- A shallow pocket is let into the rear deck of an outdoor robot, open to the rear. This part is its side wall.
- Datum: centre of the pocket's round end, at the deck's underside.
- The deck's cut-out is a half circle of 34 mm radius with straight sides running rearward. The wall's inside should be flush with it.
- The deck is flat to 48 mm behind the centre, then bends down.
- A 3 mm floor plate closes the pocket from below. Under it is a bracket whose top lies 30 mm below the deck's underside.
- Only hand loads. Rain and spilt paint.
- 1,000 a year.

Three strips would need two more joints, so I bend one flat bar to a U. The section is 3 x 25 mm, bent the easy way to 34 mm inside radius, which puts its inner face flush with the cut-out. 6063-T6 is a common flat-bar alloy, and it is welded in and powder coated with the rest.

The height follows from the bracket below. Of the 30 mm there, the floor plate takes 3 mm, which leaves 27 mm. A 25 mm bar keeps 2 mm free.

The legs are 48 mm long and end where the deck starts to bend, so the whole top edge lies against flat sheet and can be welded without a gap. Between the legs the rear stays open, and water runs out.

The model, in CadQuery:

```python
"""Pocket wall. z = 0 is its lower edge, 25 mm below the datum at the deck's underside; the legs run to the rear, toward -y."""

import cadquery as cq

BEND_R = {2: 2, 3: 4, 4: 5}  # inside radius for each thickness
BAY_T = 3
BAY_REAR = -441
POCKET_AT, POCKET_R, POCKET_WALL = (-29, -386), 34, 25  # round-ended pocket in the deck, open to the rear
POCKET_LEG = POCKET_AT[1] - BAY_REAR - BAY_T - BEND_R[BAY_T]


def pocket_plan(r, leg):
    return (
        cq.Workplane("XY")
        .moveTo(-r, -leg)
        .lineTo(-r, 0)
        .threePointArc((0, r), (r, 0))
        .lineTo(r, -leg)
        .close()
    )


wall = (
    pocket_plan(POCKET_R + BAY_T, POCKET_LEG)
    .extrude(POCKET_WALL)
    .cut(pocket_plan(POCKET_R, POCKET_LEG).extrude(POCKET_WALL))
)

result = wall
```
